Cables and small hoses run along the welded steel frame of a moulding machine. At 19 places they need a fixed point to be strapped to, all of one kind, so 5,700 a year.

- The frame's plates are 10 or 15 mm mild steel, flat at each place. They are painted after all such points are in position, and some belong to an oil tank that must not be pierced.
- The bundles are 4.5 to 16 mm across and run in a straight line over each point.
- Ordinary cable ties up to 8 mm wide must thread through and be replaceable.
- No sharp edge may touch a cable.
- The only loads are the cable's weight and a tug by hand.
- Oil mist and some vibration.

Screwed holders would need tapped holes, and the tank mustn't be pierced, so the point is a small steel saddle welded on. It is a strip of 1.5 mm S235, 14 mm wide, laser-cut, folded with four bends, and tumbled to round its edges. It is painted with the frame.

The saddle is 66 mm long and lies along the cable. Each foot is 17 mm long, which keeps the weld away from the place where the tie goes.

The top stands 14 mm off the plate and is about 20 mm long, enough for an 8 mm tie. Underneath there is 12.5 mm of height, so a new tie can be pushed through after painting.

The legs slope outward, so each bend stays well under 90°. One size suits every bundle, because the tie takes up the difference.

The model, in CadQuery:

```python
"""Tie bridge."""

import math
import cadquery as cq

BRIDGE = 66, 14, 14, 20, 1.5  # a saddle for a cable tie: length, height, width, span, thickness

length, height, width, span, t = BRIDGE

# sharp corners of the sheet lie this far to either side of its middle line
miter = t / 2 * math.tan(math.atan2(height - t, 6) / 2)
over = [(length / 2, t), (span / 2 + 6 + miter, t), (span / 2 + miter, height)]
under = [(span / 2 - miter, height - t), (span / 2 + 6 - miter, 0), (length / 2, 0)]
outline = [
    *over,
    *[(-x, z) for x, z in over[::-1]],
    *[(-x, z) for x, z in under[::-1]],
    *under,
]

bridge = cq.Workplane("XZ").polyline(outline).close().extrude(width / 2, both=True)

# inside of the bends: one thickness
bridge = (
    bridge.edges("|Y")
    .edges(cq.selectors.BoxSelector((-span, -width, t / 2), (span, width, height - t / 2)))
    .fillet(t)
)

# outside of the bends: two thicknesses
bridge = (
    bridge.edges("|Y")
    .edges("<Z or >Z")
    .edges(cq.selectors.BoxSelector((-span, -width, -t), (span, width, height + t)))
    .fillet(2 * t)
)

result = bridge
```
